- A packing block for the outside of a switchgear truck's wheel carrier. It keeps the carrier's painted face off whatever the truck is packed against.
- Datum: x to the rear from the pole row, z from the floor (mm).
- It lies on the carrier's flat outer wall, which is 4 mm steel and spans z 48 to 178.
- The wall offers one fixing: a 9 mm hole at x -42, z 120, with an M8 weld nut 6.5 mm high behind it.
- Two 23 mm access holes at x -68, z 75 and 114 lead to the carrier's own screws. These must be reachable once the block is off.
- Room: a wheel axle's head ends at x -151 in front. A rail lies above z 259 and stands out 75 mm from the carrier's wall, and the cubicle's wall is 127 mm outboard.
- No running load. Indoors, with some condensation.
- 600 a year.

Wood is softer than the paint it lies on, and a block like this needs only a saw and a drill. It is cut from a planed pine board, 140 mm wide and 15 mm thick, to a length of 86 mm.

- **Thickness:** 15 mm of wood has room for an 8 mm counterbore and leaves 7 mm under the washer. With those 7 mm, 4 mm of wall and a 1.6 mm washer, an M8 x 30 bolt has 17.4 mm left. That fills the 6.5 mm nut, and the carrier is 32 mm deep behind its wall.
- **Place:** it covers x -86 to 0 and z 59 to 199, so it stands 21 mm above the carrier's top edge. It clears the axle's head by 65 mm and the rail by 60 mm. The rail also stands out 60 mm further than the wood, so the block meets only packing that reaches in under the rail; a flat wall never touches it.
- **One bolt:** the block covers both access holes, and a single bolt frees them.
- **Hole:** 9 mm, which gives the M8 bolt 1 mm of play. It sits 9 mm below the block's middle, where the carrier has its nut.
- **Counterbore:** 25 mm wide and 8 mm deep, in the outer face. On a flat face the 5.3 mm head and its washer would stand 6.9 mm out of the wood, and steel would meet the packing first. The counterbore sinks the head by 1.1 mm, and its width lets a socket in round the head.

CAD program (OpenSCAD, mm):

```openscad
// Side block. x is the brief's x, y is its z (height from the floor),
// and z points outward from the carrier's wall.

$fn = 96;

eps = 0.01;

side_block = [86, 140, 15];
side_block_at = [-43, 129];
side_block_bolt = [-42, 120];
bolt_d = 9;
counterbore = [25, 8];  // diameter and depth; sinks the bolt's head and washer, 6.9 high

difference() {
    translate([side_block_at.x - side_block.x / 2, side_block_at.y - side_block.y / 2, 0])
        cube(side_block);

    translate([side_block_bolt.x, side_block_bolt.y, -eps])
        cylinder(d = bolt_d, h = side_block.z + 2 * eps);

    // in the outer face, so that the packing meets wood and not steel
    translate([side_block_bolt.x, side_block_bolt.y, side_block.z - counterbore[1]])
        cylinder(d = counterbore[0], h = counterbore[1] + eps);
}
```
